Two battery feeds join at this part and go on to a contactor, in an electric survey boat with damp air inside. Each feed gives 46 A at peak, so 92 A reaches the contactor.

The three terminals are M5 studs in one line, their seats level. Taking the first as datum, the others stand at 26 and 64 mm; the last is the contactor. Each stud is 12 mm long and must also take a 6.2 mm locknut. On one side of the line, the housings rise above the seats from 9.5 mm away. The bar is live whenever a pack is plugged in, so a dropped spanner mustn't find bare metal between the studs. A rubber boot, 13 mm outside, goes over each nut and stud end and stands on the bar. We build 300 boats a year.

Copper carries 92 A in a small section. The bar is 15 x 3 mm, laser cut from sheet. At a stud hole, (15 - 5.5) x 3 = 28.5 mm² is left, or 3.2 A/mm² at the peak.

The 15 mm width reaches 7.5 mm from the stud line, 2 mm short of the housings. With 3 mm of bar and 6.2 mm of nut, 2.8 mm of each stud is left over. The bar is 79 mm long, which puts the centre of each end hole 7.5 mm from the end too. The three holes are 5.5 mm, which gives the studs some play.

Tin keeps the contact faces sound in damp air. Powder coating insulates the rest, with the lands round the holes masked. On top the lands are 11 mm across: wider than the nut, which is 9.2 mm over its corners, and hidden under the 13 mm boot. The coating doesn't cover nuts and stud ends, so the boots must be on before a pack is plugged in.

The part in CadQuery (millimetres):

```python
"""Link bar. The first stud is at x = -46, y = 0, and the studs' seats are on z = 0."""

import cadquery as cq

CLEAR = {3: 3.4, 4: 4.5, 5: 5.5, 6: 6.6}  # clearance holes
DIODE_X = (-46, -20)
CONTACTOR_X = 28
LINK_SIZE = (15, 3)
LINK_STUDS = (*DIODE_X, CONTACTOR_X - 10)

bar = (
    cq.Workplane("XY")
    .center((LINK_STUDS[0] + LINK_STUDS[-1]) / 2, 0)
    .rect(LINK_STUDS[-1] - LINK_STUDS[0] + LINK_SIZE[0], LINK_SIZE[0])
    .extrude(LINK_SIZE[1])
    .edges("|Z")
    .fillet(3)
)
studs = (
    cq.Workplane("XY")
    .pushPoints([(x, 0) for x in LINK_STUDS])
    .circle(CLEAR[5] / 2)
    .extrude(LINK_SIZE[1])
)

result = bar.cut(studs)
```
